The arm of a small robot stands in a box-shaped turret that a servo turns from below. This piece joins the servo's horn to the turret's two side plates. Datum: the middle of the turret, x along the arm, the gripper at -x.

- Horn: it lies on top of this piece, centred at x = -4, with its long arms along x. Its 7.2 mm hub points down. An M2 cap screw through the hub holds it on the servo's spline, and a ball-ended key reaches that screw inside the finished turret. Holes for 2 mm screws lie 6.5 and 14 mm either side of the hub.
- The servo's top is 4.3 mm below the horn's arms.
- Side plates: inner faces 42.6 mm apart, 3 mm thick. Each has two slots, 14.25 x 3.25 mm, centred at x = 16 and -16.
- Cross plates, screwed to the side plates, close the turret at x = 26 and -26.
- Load: 0.15 N m of tilt along x from the stretched arm, and 0.15 N m of twist.
- The arm must lift off for repair. 2,000 a year.

Slots 3.25 mm wide and 4.3 mm of height over the servo both point to 3 mm sheet. I cut it from acrylic, which takes small threads, and it clears the servo by 1.3 mm.

The plate is 48 x 42.6 mm, so it fills the width between the sides and stays 2 mm off each cross plate. Two 14 mm tabs on each edge reach through the sides. Their 0.8 mm corner radii lead them in, and they need no screws of their own: the sides, screwed to the cross plates, trap them. For repair the arm lifts off with the whole turret, this plate and the horn included, once the horn's middle screw is out.

A 7.5 mm hole clears the horn's hub. Four M2 threads, at 6.5 and 14 mm to each side, hold the horn from hub to tip. The tilt acts along the horn's arms, so the outer screws share it over 28 mm: 0.15 N m / 28 mm = 5.4 N. Threads in the plate mean no nuts underneath, where the servo leaves no room.

CAD program (FreeCAD, mm):

```python
"""Turret floor."""

import FreeCAD as App
import Part
from FreeCAD import Vector

SHEET = 3
M2 = 2
GAP = 0.3  # play of the horn's hub in its hole, on the diameter
TAB_LEAD = 0.8
HORN_HUB = 7.2
HORN_SCREWS = 14
HORN_HOLES = (6.5, 9, 11.5, HORN_SCREWS)
BASE_X = -47
BASE_HORN_SCREWS = (HORN_HOLES[0], HORN_SCREWS)  # the horn's long arms lie along the arm, and four screws clamp them to the floor from hub to tip
TURRET_X = -43
SIDE_Y = 21.3
FLOOR_L, FLOOR_TAB, FLOOR_TAB_X = 48, 14, 16


def along_horn(radii):
    return [s * r for s in (-1, 1) for r in radii]


def holes(diameter, *points):
    return [Part.makeCylinder(diameter / 2, SHEET + 2, Vector(x, y, -1)) for x, y in points]


def tab(x):
    width = 2 * (SIDE_Y + SHEET)
    box = Part.makeBox(FLOOR_TAB, width, SHEET, Vector(x - FLOOR_TAB / 2, -width / 2, 0))
    corners = [e for e in box.Edges if e.BoundBox.ZLength > SHEET / 2]
    return box.makeFillet(TAB_LEAD, corners)


floor = Part.makeBox(FLOOR_L, 2 * SIDE_Y, SHEET, Vector(-FLOOR_L / 2, -SIDE_Y, 0))
floor = floor.multiFuse([tab(-FLOOR_TAB_X), tab(FLOOR_TAB_X)]).removeSplitter()
floor = floor.cut(
    holes(HORN_HUB + GAP, (BASE_X - TURRET_X, 0))
    + holes(M2, *[(BASE_X - TURRET_X + x, 0) for x in along_horn(BASE_HORN_SCREWS)])
)

result = floor
Part.show(result)
```
